A 20 t rail cart has three openings in its deck, over battery, controls and drive. Each needs a cover that is part of the load surface.

- Opening: 586 × 1,126 mm, corner radius 23 mm (two corners of one opening are square), in deck plate 19.05 mm thick. The cover's top must be flush.
- Support: level with the deck's underside. At two openings it is a beam along each long side, with 514 mm clear between their flat tops; at the third the supports are closer.
- Load: in the worst case the whole 20 t (196 kN) stands spread over one cover.
- Lifted out for service with two M12 lifting eyes; nothing may stand proud otherwise.
- Handled with gloves on, in dust and scale.
- 300 a year.

The supports are level with the deck's underside, so a flush cover must be as thick as the deck: 19.05 mm plate, here S235, plasma-cut. The question is whether that is strong enough.

With 196 kN spread over its 580 mm, the 514 mm span sees 11.2 kN m. The plate is 1,120 mm wide, less two 12 mm holes, which leaves a section modulus of 66 cm³ and about 168 MPa. S235 of this thickness yields at 225 MPa, which leaves a factor of only 1.34. The usual 1.5 allows 150 MPa, so the bare plate would be overstressed by 12% at the two wide openings, with nothing in hand for a load that is set down hard. There, six ribs of S235 flat bar, 60 mm high, 20 mm thick and 440 mm long, are welded under it along the span, at 170 mm pitch about the middle. They hang between the beams, whose sides are 450 mm apart, raise the section modulus to 188 cm³ and bring the stress down to about 60 MPa. At the third opening the gaps between supports are at most 230 mm, and the bare plate will do; the ribs would strike the supports there. So the program builds the plate alone, which is the same for all three covers, and the ribs are a separate piece, six to each of the two covers that need them.

I leave 3 mm all round, so 580 × 1,120 mm with 20 mm corners, enough to drop in without jamming on grit. The plate weighs 97 kg, and 122 kg with its ribs. Two M12 threads, 450 mm either side of the middle, take the lifting eyes and keep it level on the hook. The cut edges are broken by 0.5 mm for the hands that guide it.

The model, in build123d:

```python
"""Hatch: the plate, the same for all three openings. For the two wide ones six ribs, a separate piece, are welded under it."""

from build123d import *

T_19 = 19.05
EDGE_BREAK = 0.5  # at 45 degrees, on cut edges that a hand meets
DECK_T = T_19
HATCH_L = 580
HATCH_W = 1120
HATCH_R = 20
HATCH_EYE_Y = 450


def free_edges(plate, across, *seams):
    """The cut edges of a plate's two faces, but for round holes and what lies in the planes of its welded seams."""
    return [edge for edge in plate.edges().filter_by(across, reverse=True) if not edge.is_closed and not any(seam.contains(edge.center()) for seam in seams)]


with BuildPart() as hatch:
    with BuildSketch():
        RectangleRounded(HATCH_L, HATCH_W, HATCH_R)
    extrude(amount=DECK_T)
    chamfer(free_edges(hatch, Axis.Z), EDGE_BREAK)
    with GridLocations(0, 2 * HATCH_EYE_Y, 1, 2):
        Hole(12 / 2)  # M12 for lifting eyes

result = hatch.part
```
